It closes the top of a 30 mm mould bore and takes 20 kN from hot resin, while little of the heat may reach the cap above, which is held by hand.

Datum: the mould's mouth, where the cap core's flat floor also lies. The punch pushes up against that floor. The core has a 12.5 mm hole through its 37 mm thickness; a wave washer, 18 x 12.5 and 1 mm high as fitted, lies on its upper side. The punch hangs from there when the cap is off, and must centre itself in the bore and need not turn with the cap. The resin's top is to lie 50 mm below the mouth; the heated part of the bore begins at 39 mm. Resin must not pass the punch, though gas may. 300 a year.

Hot resin, a close sliding fit and bare metal point to 420 stainless, turned, hardened at the face and ground.

The head is 29.96 mm across and 12 mm long: 0.04 mm of play lets gas out and holds the resin back. It sits almost wholly in the heated part of the bore.

Above it the punch narrows to 14 mm for 33 mm. That cuts the section for heat to less than a quarter of the head's, and still carries 20 kN at 130 MPa. A 26 mm collar, 5 mm thick, spreads the force on the core's floor to 54 MPa.

A 12 mm stem, 43 mm long, passes the core with 0.5 mm of play, so the punch finds its own centre. A groove 38 mm up, just above the wave washer, takes a retaining clip. The punch can turn freely in the cap.

CAD program (OpenSCAD, mm):

```openscad
// Upper punch. z = 0 is the shoulder that bears on the cap core.

$fn = 96;

CORE_H = 53;
CORE_SOCKET = 16;
UPPER_L = 50;
UPPER_LAND = 12;
UPPER_WAIST = 14;  // the waist keeps the heat in the punch's head
UPPER_COLLAR = [26, 5];
STEM_D = 12;
STEM_L = 43;
WAVE_H = 1;
CLIP_GROOVE = [9, CORE_H - CORE_SOCKET + WAVE_H, 1.15];  // DIN 6799 9
PUNCH_D = 29.96;
EDGE = 0.5;

module part_profile() {
    polygon([
        [0, -UPPER_L],
        [PUNCH_D / 2, -UPPER_L],
        [PUNCH_D / 2, -UPPER_L + UPPER_LAND],
        [UPPER_WAIST / 2, -UPPER_L + UPPER_LAND],
        [UPPER_WAIST / 2, -UPPER_COLLAR[1]],
        [UPPER_COLLAR[0] / 2, -UPPER_COLLAR[1]],
        [UPPER_COLLAR[0] / 2, -EDGE],
        [UPPER_COLLAR[0] / 2 - EDGE, 0],
        [STEM_D / 2, 0],
        [STEM_D / 2, STEM_L - EDGE],
        [STEM_D / 2 - EDGE, STEM_L],
        [0, STEM_L]
    ]);
}

module groove_profile() {
    d = CLIP_GROOVE[0];
    z = CLIP_GROOVE[1];
    w = CLIP_GROOVE[2];
    translate([d / 2, z])
        square([STEM_D - d / 2, w]);
}

rotate_extrude()
    difference() {
        part_profile();
        groove_profile();
    }
```
